A grill's hood is closed at its right side by a flat plate, 1.5 mm thick, that also hangs on the pivot. When the cook pulls one end of the handle, the plate flexes sideways. This part stiffens it from inside.

Measured from the pivot's axis and the plate's inner face:
- The hood's skin, 1.2 mm thick, is welded round the plate. Its outer lines rise at 42 degrees and fall at 25 degrees, meeting 105 mm forward and 285 mm up, with a crown of radius 290 mm.
- The plate's back edge leans back, at 72.5 degrees to the level, and passes 17 mm behind the pivot.
- A spring coil round the pivot has a radius of 29 mm with the hood shut, and of about 32 mm with it fully open, as it unwinds. Its fixed leg lies up to 14 mm from the plate, and may ride 2.5 mm closer. The part sweeps over it.
- A notch of radius 11 mm for a spit is centred 95 mm forward and 8 mm up.
- Hand load: 50 N at the handle, 480 mm from the pivot, partly sideways.
- Heat, smoke, cleaning; 1,500 a year.

A thicker plate would add mass that the cook has to lift. A second skin at a distance does far more, so I make a shallow pan that turns the plate into a closed box. The box is 10 mm deep over both sheets with 7 mm between them: (10³ - 7³) / 1.5³ makes it nearly 200 times as stiff in bending as the plate alone.

The pan is 1.5 mm 304, laser cut, with two flanges bent toward the plate. The third edge follows the inside of the skin. All three edges are welded, as the box only works when closed.

It stands 8.5 mm into the hood, which still leaves at least 2.5 mm to the spring's leg. The corner near the pivot sits 40 mm forward. The flange beside the coil passes 34 mm from the axis, 5 mm clear of the wire with the hood shut and about 2 mm with it fully open. The lower flange climbs forward at 34 degrees to the level and passes about 7 mm above the spit's notch.

The part in CadQuery (millimetres):

```python
"""Right end pan, drawn in its place in the grill: x runs to the right from the grill's middle, y to the back and z up.
The pivot's axis is at y = 402, z = 374, and the plate's inner face at x = 531.5."""

from math import asin, atan2, cos, degrees, dist, radians, sin
import cadquery as cq

T, SKIN = 1.5, 1.2  # structure; skins and covers
HALF = 533
HOOD_FRONT = 3
HOOD_FOOT = 286
CREASE = 395
CROWN_R = 290
RISE, RISE_L, FALL, FALL_L = 42, 395, 25, 205
PIVOT = (402, 374)
EAR_R = 17
END_PAN, PAN_CORNER, PAN_SLOPE = 8.5, (362, 370), 146  # depth; its lower edge runs from beside the spring over the spit's notch


def step(point, angle, length):
    return point[0] + length * cos(radians(angle)), point[1] + length * sin(radians(angle))


def heading(a, b):
    return degrees(atan2(b[1] - a[1], b[0] - a[0]))


APEX = step((HOOD_FRONT, CREASE), RISE, RISE_L)
TAIL = step(APEX, -FALL, FALL_L)
HOOD = [TAIL, APEX, (HOOD_FRONT, CREASE), (HOOD_FRONT, HOOD_FOOT)]
EDGE = heading(PIVOT, TAIL) + degrees(asin(EAR_R / dist(PIVOT, TAIL)))  # slope of the hood's back edge
RIGHT = (1, 0, 0)


x = HALF - T - END_PAN
corner = (
    cq.Workplane("YZ", origin=(x, 0, 0))
    .polyline([PAN_CORNER, step(PAN_CORNER, EDGE, 400), step(PAN_CORNER, PAN_SLOPE, 400)])
    .close()
    .extrude(T)
)
pan = (
    cq.Workplane("YZ", origin=(x, 0, 0))
    .polyline([*HOOD, (TAIL[0], HOOD_FOOT)])
    .close()
    .offset2D(-SKIN, "intersection")
    .extrude(T)
    .edges("|X")
    .edges(">Z")
    .fillet(CROWN_R - SKIN)
    .intersect(corner)
)
for start, way, length in ((step(PAN_CORNER, EDGE, 231), EDGE + 180, 230), (step(PAN_CORNER, PAN_SLOPE, 6), PAN_SLOPE, 254)):
    flange = (
        cq.Workplane(cq.Plane(origin=(x, *start), xDir=RIGHT, normal=(0, *step((0, 0), way, 1))))
        .moveTo(0, 1)
        .lineTo(0, 0)
        .tangentArcPoint((2 * T, -2 * T), relative=False)
        .lineTo(END_PAN, -2 * T)
        .lineTo(END_PAN, -T)
        .lineTo(2 * T, -T)
        .tangentArcPoint((T, 0), relative=False)
        .lineTo(T, 1)
        .close()
        .extrude(length)
    )
    pan = pan.union(flange)

result = pan
```
